- Links two drives in a robot's shoulder whose axes cross at right angles.
- Datum: centre of the lower drive's output face, which looks up.
- The upper drive's output face is upright, 34.5 mm ahead of the datum, with its axis 52 mm up. Its body, 70 mm across, lies behind that face, starting 1 mm back.
- Each output: 46 mm flange, 18 mm spigot, six M4 threads on a 34 mm circle, 6 mm pin 14.5 mm from the centre.
- A 4.5 mm cable leaves the upper axis in front and must come back in to the lower axis.
- Covers: two M3 screws from the front, 27 mm up and 14 mm either side; two from behind, 32 mm back and 10 mm either side.
- Load: 19 N m steady, 54 N m at a drive's peak.
- 40 a year.

Two drives at right angles call for two true, square faces. I mill the bracket as one L from a 6061 block, because a bend in 8 mm plate would spring and set the axes askew.

Foot and leg are 8 mm thick and 42 mm wide. The inside corner has a 12 mm radius. That is about all the upper drive allows: its body passes the curve by 0.6 mm.

The cable returns through a slot 8 mm wide at the foot of the leg. This is the weak section between the two clamped faces: 34 x 8 mm, with a modulus of 363 mm³. It lies in the bend, whose curve raises the stress on the inside by a fifth. A steady 19 N m across it gives 63 MPa there, and a peak of 54 N m gives 179 MPa, where 6061-T6 yields at about 275.

Each face has a pilot hole, a pin hole and six clearance holes. The covers screw into threads in the leg and in the foot's rear edge.

The model, in build123d:

```python
"""Roll bracket. Stands on the twist drive's output and hangs from the roll drive's."""

import math
from types import SimpleNamespace
from build123d import *

CLEAR = {2: 2.4, 2.5: 2.9, 3: 3.4, 4: 4.5, 5: 5.5}
PITCH = {2: 0.4, 2.5: 0.45, 3: 0.5, 4: 0.7, 5: 0.8}
FLANGE_DOWEL = (6, 12)
SHIELD_T, SHIELD_FRONT, SHIELD_BACK, FLOOR_T = 2.5, 2, 1.5, 6


def drive_size(**sizes):
    d = SimpleNamespace(**sizes)
    d.case_z = -d.long - SHIELD_T
    d.seat_z = d.case_z - d.flange
    d.stack_z = d.case_z - SHIELD_BACK - 1 - d.coil
    d.floor_z = d.stack_z - d.stack - d.coil - 1
    d.back_z = d.floor_z - FLOOR_T
    d.wave_z = -d.long + SHIELD_FRONT + 1
    d.tie_long = d.bolt_long - 10
    d.lead_in_brake = d.lead_r < d.brake_d / 2
    return d


ARM_DRIVE = drive_size(name="Arm", size=17, ratio=100, rated=24, peak=54, od=70, long=24, ring=13, pcd=62, bolts=6, bolt=3, bolt_long=30, out_d=46, out_pcd=34, out_bolt=4, cup_d=50.8,
                       pilot=54, motor_d=50, stack=14, coil=4, gap_d=35, rotor_bore=26, case_d=55, flange=4, plate=8, brake_d=50, lead_r=21)
SPIGOT_D = 18
FLANGE_DOWEL_AT = (0, 14.5)
BRIDGE_T = 10
DRIVE_MID = ARM_DRIVE.plate / 2 - ARM_DRIVE.seat_z  # from an output face to the middle of the plate that carries the drive
TWIST_Z, BRACKET_T, BRACKET_R, HUB_R = -52, 8, 12, 23
ROLL_HALF, ROLL_FOOT_BACK, ROLL_SLOT = 21, 32, (8, 12, 20)  # the cable way: its width, and the heights of its two round ends
BALL_FRONT_SCREWS, BALL_BACK_X = [(-14, -25), (14, -25)], 10
X, Y, Z = Vector(1, 0, 0), Vector(0, 1, 0), Vector(0, 0, 1)
FAR = 500


def polar(r, angle):
    return r * math.cos(math.radians(angle)), r * math.sin(math.radians(angle))


def circle_of(diameter, count, start=0):
    return [polar(diameter / 2, start + k * 360 / count) for k in range(count)]


def rod(at, way, d, length):
    return Solid.make_cylinder(d / 2, length, Plane(at, z_dir=way))


def turned(points):
    """A solid of revolution about z from (radius, z) corners."""
    return Solid.revolve(Face(Wire.make_polygon([(r, 0, z) for r, z in points])), 360, Axis.Z)


def at(origin, z_way, x_way=None):
    return Plane(origin, x_dir=x_way, z_dir=z_way).location


def drill(spots, d, depth=FAR, way=-Z):
    """Holes in the piece that is being built. A hole at a thread's major diameter is tapped."""
    add([rod(p, way, d, depth) for p in spots], mode=Mode.SUBTRACT)


def tap(spots, d, depth, way=-Z):
    """Blind threads, with the tap drill three pitches deeper."""
    core, end = (d - PITCH[d]) / 2, depth + 3 * PITCH[d]
    hole = turned([(0, 0), (d / 2, 0), (d / 2, depth), (core, depth), (core, end), (0, end + 0.6 * core)])
    add([hole.moved(at(p, way)) for p in spots], mode=Mode.SUBTRACT)


def output_circle(d):
    return circle_of(d.out_pcd, d.bolts)


def output_seat(d, place):
    """Pilot hole, dowel hole and clearance holes for a drive's output flange; they run along the z of place."""
    holes = [((0, 0), SPIGOT_D), (FLANGE_DOWEL_AT, FLANGE_DOWEL[0]), *((p, CLEAR[d.out_bolt]) for p in output_circle(d))]
    add([rod((*p, 0), Z, size, BRIDGE_T).moved(place) for p, size in holes], mode=Mode.SUBTRACT)


t, x, top, (slot, low, high) = BRACKET_T, DRIVE_MID, HUB_R - TWIST_Z, ROLL_SLOT
with BuildPart() as bracket:
    with BuildSketch(Plane.XZ) as side:
        Polygon((-ROLL_FOOT_BACK, 0), (x + t, 0), (x + t, top), (x, top), (x, t), (-ROLL_FOOT_BACK, t), align=None)
        for corner, r in (((x + t, 0), BRACKET_R + t), ((x, t), BRACKET_R)):
            fillet(side.vertices().sort_by_distance(corner)[0], r)
    extrude(amount=ROLL_HALF, both=True)
    with BuildSketch(Plane.YZ.offset(x - BRACKET_R)):
        with Locations((0, (low + high) / 2)):
            SlotCenterToCenter(high - low, slot, rotation=90)
    extrude(amount=FAR, mode=Mode.SUBTRACT)
    output_seat(ARM_DRIVE, Rot(0, 0, 90))
    output_seat(ARM_DRIVE, at((x, 0, -TWIST_Z), X, Y))
    drill([(x, y, z - TWIST_Z) for y, z in BALL_FRONT_SCREWS], 3, way=X)
    tap([(-ROLL_FOOT_BACK, s * BALL_BACK_X, t / 2) for s in (1, -1)], 3, 8, X)

result = bracket.part
```
